Each driven wheel of our fog robot slides up and down on two vertical guide shafts. I need the part that fixes both shafts to a chassis plate, the same at top and bottom: 1,200 a year.

Take the midpoint between the shafts as datum, with x outboard. The shafts are 12 mm, at y = ±52, with an M5 thread in each end. The 3 mm plate lies flat behind your part, covers the shafts' ends, and has 5.5 mm holes at x = -22, y = ±52. Springs and rubber washers, 28 mm across, bear on your part round each shaft.

The axle nut, 24 mm over its corners, moves into your part's height at y = 0. Nut and axle end reach from x = 16.5 to x = -2, and two leads leave there and turn upward. A 48 mm wide plate slides past at x = 19. The plates are 145 mm apart; leave 115 mm between the two parts. Each shaft pushes sideways with about 200 N. Dry, indoors.

Two shafts must stand square and parallel while a nut passes between them, so the block is a 134 mm bar with two ears. The notch between the ears is 74 mm wide and reaches back to x = -20, which leaves 18 mm behind the axle's end for the leads to bend.

It is milled from 6061, profiled and bored in one set-up, so that the shafts' spacing doesn't depend on reclamping. Each ear is 30 mm wide, enough to carry the 28 mm spring, and leaves 9 mm of wall round the bore. The seats are 7 mm deep in a 14 mm block: 200 N on 12 x 7 mm is 2.4 MPa. Two blocks leave 117 mm between them.

A screw through the remaining floor pulls each shaft home. Its head is countersunk from below and lies 0.2 mm under the face, because the plate covers it. Two M5 threads at x = -22 take the plate's screws. The outline is symmetrical, so the block also works upside down.

The model, in build123d:

```python
"""End block."""

from build123d import *

CLEAR = {3: 3.4, 4: 4.5, 5: 5.5, 6: 6.6}
SUNK_HEAD = 2.24  # ISO 10642: head across, in diameters
LEAD_IN = 0.5
GUIDE_X = 134
GUIDE_Y = 52
GUIDE_D = 12
BLOCK_T, BLOCK_SEAT, BLOCK_SIZE, BLOCK_NOTCH = 14, 7, (47, 134), (35, 74)
BLOCK_BACK, BLOCK_SCREW_X = 32, 112


def section(*points, plane=Plane.XZ):
    """A section through these corners; a third number chamfers a corner, or rounds it if it is negative."""
    with BuildSketch(plane) as shape:
        Polygon(*[p[:2] for p in points], align=None)
        for x, y, size in (p for p in points if len(p) == 3):
            corner = shape.vertices().sort_by_distance((x, y, 0))[0]
            chamfer(corner, size) if size > 0 else fillet(corner, -size)
    return shape.sketch


def circles(diameter, places, plane=Plane.XY):
    with BuildSketch(plane) as holes:
        with Locations(*places):
            Circle(diameter / 2)
    return holes.sketch


THROUGH = dict(amount=600, both=True, mode=Mode.SUBTRACT)
FLIP = Rot(180, 0, 0)
GUIDES = [(0, -GUIDE_Y), (0, GUIDE_Y)]
BLOCK_THREADS = [(BLOCK_SCREW_X - GUIDE_X, y) for _, y in GUIDES]


def block_outline():
    """A bar with an ear for each guide; the axle nut and the leads pass between the ears."""
    back, front, end, notch = -BLOCK_BACK, BLOCK_SIZE[0] - BLOCK_BACK, BLOCK_SIZE[1] / 2, BLOCK_NOTCH[1] / 2
    half = [(back, end, -6), (front, end, -8), (front, notch, -8), (front - BLOCK_NOTCH[0], notch, -8)]
    return section(*half, *[(x, -y, r) for x, y, r in half[::-1]], plane=Plane.XY)


with BuildPart() as block:
    extrude(block_outline(), BLOCK_T, dir=(0, 0, 1))
    with Locations(*[(x, y, BLOCK_T) for x, y in GUIDES]):
        CounterSinkHole(GUIDE_D / 2, GUIDE_D / 2 + LEAD_IN, BLOCK_SEAT, 90)
    with Locations(*[Pos(x, y, 0) * FLIP for x, y in GUIDES]):
        CounterSinkHole(CLEAR[5] / 2, 5 * SUNK_HEAD / 2 + 0.2, BLOCK_T, 90)
    extrude(circles(5, BLOCK_THREADS), **THROUGH)  # tapped M5

result = block.part
```
